Each of the vehicle's two lift columns is a square aluminium tube, 63.5 mm outside with a 3.2 mm wall, open at the top. Close it against rain and dirt.

A gear motor stands inside on the tube's axis. Its last 20 mm are 30 mm across and end 3.2 mm below the tube's rim; below that it is 48 mm across. The lid must not touch it.

Two opposite walls have 4.5 mm holes, 9 mm below the rim, for 3.9 x 13 mm tapping screws. It has to come off now and then to reach the motor. It carries no load beyond a hand resting on it. Outdoors, -10 to 45 °C, 40 a year.

The motor's end stands where a plug would go, so the plug is hollow. It is 56.7 mm square, which slides into the 57.1 mm tube, and 16 mm deep, so it ends above the wider part of the motor. A pocket 34 mm wide leaves 2 mm on each side of the motor's end and 3.2 mm above it.

Across the screws, that pocket leaves walls 11.3 mm thick. The screws reach 9.6 mm into them through 3.1 mm holes. The other two walls need no thread and are 3 mm.

A flange 63.5 mm square and 2.5 mm thick covers the tube's cut end, so rain runs off outside. A round crown, 56 mm across, brings the top to 9.5 mm.

PA12 printed from powder takes tapping screws well and stands the weather. At 40 a year it needs no mould, and uneven walls do no harm.

The model, in CadQuery:

```python
"""Column cap."""

import cadquery as cq

TUBE_WALL = 3.175
COLUMN = 63.5
PLUG = COLUMN - 2 * TUBE_WALL - 0.45

plug = cq.Workplane("XY").rect(PLUG, PLUG).extrude(-16).edges("|Z").fillet(4)

head = (
    cq.Workplane("XY")
    .rect(COLUMN, COLUMN)
    .extrude(2.5)
    .edges("|Z")
    .fillet(2)
    .faces(">Z")
    .workplane()
    .circle(56 / 2)
    .extrude(7)
    .faces(">Z")
    .edges()
    .chamfer(1.5)
)

pocket = cq.Workplane("XY").rect(34, PLUG - 6).extrude(-16).edges("|Z").fillet(4)
cross_hole = cq.Workplane("YZ").center(0, -9).circle(3.1 / 2).extrude(COLUMN, both=True)

result = plug.union(head).cut(pocket).cut(cross_hole)
```
